The battery bay of our quadcopter lies between two upright aluminium side plates, each 2 mm thick, with their inner faces 66 mm apart. I need the cross piece that holds the plates at that distance and also stops the battery from sliding. Two of them, one above the other, stand at each end of the bay.

An M3 x 8 screw comes through a clearance hole in each plate, on the piece's axis. A soft sleeve, 9 mm outside with a wall of at least 1 mm, covers it between the plates. The 1.5 kg pack is 60 mm wide and bears on the sleeve. Allow for a 10 g stop. The pack's middle is 2 mm higher than the upper piece's axis, and the lower piece is 30 mm further down, so let the upper one take it all: 147 N. Four go into each aircraft, so 400 a year.

Length is the size that counts here, because it sets the width of the bay: 66 mm between square ends.

I turn it from 6 mm round bar in 6061-T6. That leaves 1.5 mm for the sleeve's wall, a stock silicone tube size, and 1.5 mm of metal around an M3 thread. With 147 N spread over the pack's 60 mm and the ends taken as free to tilt, the middle sees 73.5 x (33 - 15) = 1323 N mm. The solid section there has a modulus of 21 mm³, so the stress is 63 MPa, which is low for this alloy.

The screws reach 6 mm past the plates. Each end is tapped 8 mm deep, with the drill running 2 mm further, so the screw clamps the plate before it runs out of thread. The ends have 0.3 mm chamfers, which help the sleeve on. It is anodised black.

The model, in build123d:

```python
"""Frame spacer."""

from build123d import *

M3 = 3
PITCH = {3: 0.5, 4: 0.7, 5: 0.8}
FRAME_HALF = 33
SPACER_D = 6
SPACER_EDGE = 0.3
TAP_DEPTH = 8
LOW = (Align.CENTER, Align.CENTER, Align.MIN)
CUT = Mode.SUBTRACT


def ring(outer, bore, length, edge=0):
    with BuildPart() as piece:
        Cylinder(outer / 2, length, align=LOW)
        if edge:
            chamfer(piece.edges().filter_by(GeomType.CIRCLE), edge)
        if bore:
            Cylinder(bore / 2, length, align=LOW, mode=CUT)
    return piece.part


def drilled(d, start, way, depth, mouth=()):
    """A blind hole that ends in the drill's point."""
    outline = [(0, 0), *(mouth or [(d / 2, 0)]), (d / 2, depth), (0, depth + 0.3 * d)]
    return Solid.revolve(Face(Wire.make_polygon([(r, 0, z) for r, z in outline])), 360, Axis.Z).moved(Plane(start, z_dir=way).location)


def tapped(start, way, depth, d=M3):
    """A blind thread at its major diameter, with the tap drill running on past it."""
    core = d - PITCH[d]
    return drilled(core, start, way, depth + 4 * PITCH[d], [(d / 2, 0), (d / 2, depth), (core / 2, depth)])


length = 2 * FRAME_HALF

with BuildPart() as post:
    add(ring(SPACER_D, 0, length, SPACER_EDGE))
    add([tapped((0, 0, 0), (0, 0, 1), TAP_DEPTH), tapped((0, 0, length), (0, 0, -1), TAP_DEPTH)], mode=CUT)

result = post.part
```
